Each swinging bucket of a centrifuge rotor hangs on two short pivots, one in each facing aluminium flank. Taking the flank as datum, a 10.5 mm H7 hole runs 13.2 mm deep into an 18 mm recess, where an M6 flanged nut, 6 mm thick, is tightened to 13 N·m for 9 kN of clamp. Only the bucket's side is free for holding the pivot meanwhile.

On that side the bucket's groove begins 0.3 mm from the flank and ends at a floor 6.7 mm away. It is 17.08 mm wide with a half-round end and an R1.5 root. It turns through 81° in each run and presses sideways with 6.5 kN. The pivots are greased, and autoclaved at 121 °C; 3,200 are used a year.

The load is high on a short length and the pivot must not rust, so I choose 17-4PH stainless, turned, aged, ground and passivated.

The journal is 17 mm by 6.5 mm, which leaves 0.2 mm to the groove's floor. Its R1.6 end clears the R1.5 root and leaves 4.6 mm in contact: 6,460 / (17 x 4.6) = 83 MPa. The journal's back seats on the flank.

The shank is pressed by 0.025 mm and stops at 12.5 mm, short of the recess, so the nut clamps the aluminium. A 10.1 mm neck keeps the press off the hole's mouth; its R0.6 root needs the hole's edge broken by about 0.4 mm. The 4.7 mm thread relief sees 9,000 N / 17.3 mm² = 519 MPa from the nut.

A 5 mm hexagon socket in the journal holds the pin against the nut's torque. It is 3.5 mm deep, with a deeper drilled hole for the broach's chips.

CAD program (OpenSCAD, mm):

```openscad
// Pivot pin.

$fn = 96;

EDGE = 0.5;
GROOVE_R = 1.5;
// its back seats on the flank, its end guides the bucket and clears the groove's root
JOURNAL_D = 17;
JOURNAL_L = 6.5;
JOURNAL_R = GROOVE_R + 0.1;
// a press fit, H7/p6
PIN_HOLE_D = 10.5;
SHANK_PRESS = 0.025;
SHANK_L = 12.5;
// a relief under the journal keeps the press off the mouth of the hole
ROOT_R = 0.6;
NECK_D = 10.1;
NECK_L = 1.5;
// a hexagon key holds the pin while its nut is turned
KEY_AF = 5;
KEY_L = 3.5;
KEY_HOLE_D = 5.1;
KEY_HOLE_L = 4.5;
TAIL_D = 6;
TAIL_END = 21;
TAIL_RELIEF_D = 4.7;
TAIL_RELIEF_L = 1.5;

eps = 0.01;

// Points of an arc about c, from angle a to angle b.
function arc(c, r, a, b, n = $fn / 4) =
    [for (i = [0:n]) let (t = a + (b - a) * i / n) c + r * [cos(t), sin(t)]];

// Half section of the pin.
module pin_section() {
    journal = JOURNAL_D / 2;
    shank = (PIN_HOLE_D + SHANK_PRESS) / 2;
    neck = NECK_D / 2;
    relief = TAIL_RELIEF_D / 2;
    tail = TAIL_D / 2;
    thread = SHANK_L + TAIL_RELIEF_L;
    chamfer = tail - relief;

    polygon(concat(
        [[0, -JOURNAL_L]],
        arc([journal - JOURNAL_R, -JOURNAL_L + JOURNAL_R], JOURNAL_R, -90, 0),
        [[journal, 0]],
        arc([neck + ROOT_R, ROOT_R], ROOT_R, 270, 180),
        [
            [neck, NECK_L / 2],
            [shank, NECK_L],
            [shank, SHANK_L - EDGE],
            [shank - EDGE / 2, SHANK_L],
            [relief, SHANK_L],
            [relief, thread],
            [tail, thread],
            [tail, TAIL_END - chamfer],
            [tail - chamfer, TAIL_END],
            [0, TAIL_END]
        ]
    ));
}

difference() {
    rotate_extrude() pin_section();

    translate([0, 0, -JOURNAL_L - eps]) {
        cylinder(d = KEY_HOLE_D, h = KEY_HOLE_L + eps);
        cylinder(r = KEY_AF / 2 / cos(30), h = KEY_L + eps, $fn = 6);
    }
}
```
